This sheet is one layer of the stator core in a ten-pole, 400 W servo motor that runs at 3,000 rpm and briefly at 6,000. The core is about 41 mm long, gives 4.5 N m at peak, and is gripped by an aluminium housing bored to 56.92 mm, which also takes its heat away. Inside turns a rotor 33.3 mm across. The core carries twelve coils, each of 47 turns of 0.45 mm wire, laid by a needle that needs a 1.6 mm lane; insulation 0.2 mm thick lines the winding space. A year's motors use 5.9 million sheets of the thickness chosen here.

Five pole pairs at 3,000 rpm mean 250 Hz in the iron, and 500 Hz at top speed, so thin sheet is needed to hold eddy losses down. I take M270-35A, 0.35 mm thick; 118 sheets make 41.3 mm. Millions a year call for a progressive die, and varnish on the strip bonds the stack there.

The outside is 57 mm, 0.08 mm over the housing's bore, for a shrink fit that carries heat. The 34 mm bore leaves 0.35 mm to the rotor. One closed ring keeps that bore round under the housing's grip.

Twelve teeth, 4.8 mm wide, take one coil each. A tooth's flux splits both ways behind it, so the yoke needs half that width: it is 2.4 mm at its thinnest, behind the middle of a slot. The slots open to the bore by 1.6 mm, the needle's lane. Where the liner folds, their corners have 0.5 mm radii to suit its bends.

CAD program (CadQuery, mm):

```python
"""Stator lamination."""

import math
import cadquery as cq

SHEET = 0.35
TEETH = 12
STATOR_D, STATOR_BORE, TOOTH_W, TIP_Y, BACK_Y, SLOT_GAP, SLOT_R = 57, 34, 4.8, 17.9, 25.2, 1.6, 0.5
HALF_PITCH = 180 / TEETH


def tan(angle):
    return math.tan(math.radians(angle))


def cos(angle):
    return math.cos(math.radians(angle))


def turn(point, angle):
    return (point[0] * cos(angle) - point[1] * cos(angle - 90), point[0] * cos(angle - 90) + point[1] * cos(angle))


def slot_corners(inset):
    """One slot about the y axis, from tooth tip round to tooth tip, moved inward by inset."""
    flank, tip, back = TOOTH_W / 2 + inset, TIP_Y + inset, BACK_Y - inset
    lip = tip * tan(HALF_PITCH) - SLOT_GAP / 2 / cos(HALF_PITCH)
    left = [turn(p, HALF_PITCH) for p in ((lip, tip), (flank, tip), (flank, back))]
    return [*left, (0, back / cos(HALF_PITCH)), *[(-x, y) for x, y in left[::-1]]]


def slot():
    """One slot with its opening to the bore, rounded everywhere but at the opening."""
    points = [(-SLOT_GAP / 2, STATOR_BORE / 2 - 1), *slot_corners(0), (SLOT_GAP / 2, STATOR_BORE / 2 - 1)]
    return (
        cq.Workplane("XY")
        .polyline(points)
        .close()
        .extrude(SHEET)
        .edges("|Z")
        .filter(lambda e: abs(e.Center().x) > SLOT_GAP / 2 + 0.1 or e.Center().y > BACK_Y)
        .fillet(SLOT_R)
    )


def core_ring():
    return cq.Workplane("XY").circle(STATOR_D / 2).circle(STATOR_BORE / 2).extrude(SHEET)


result = core_ring()
one = slot()
for i in range(TEETH):
    result = result.cut(one.rotate((0, 0, 0), (0, 0, 1), HALF_PITCH + i * 360 / TEETH))
```
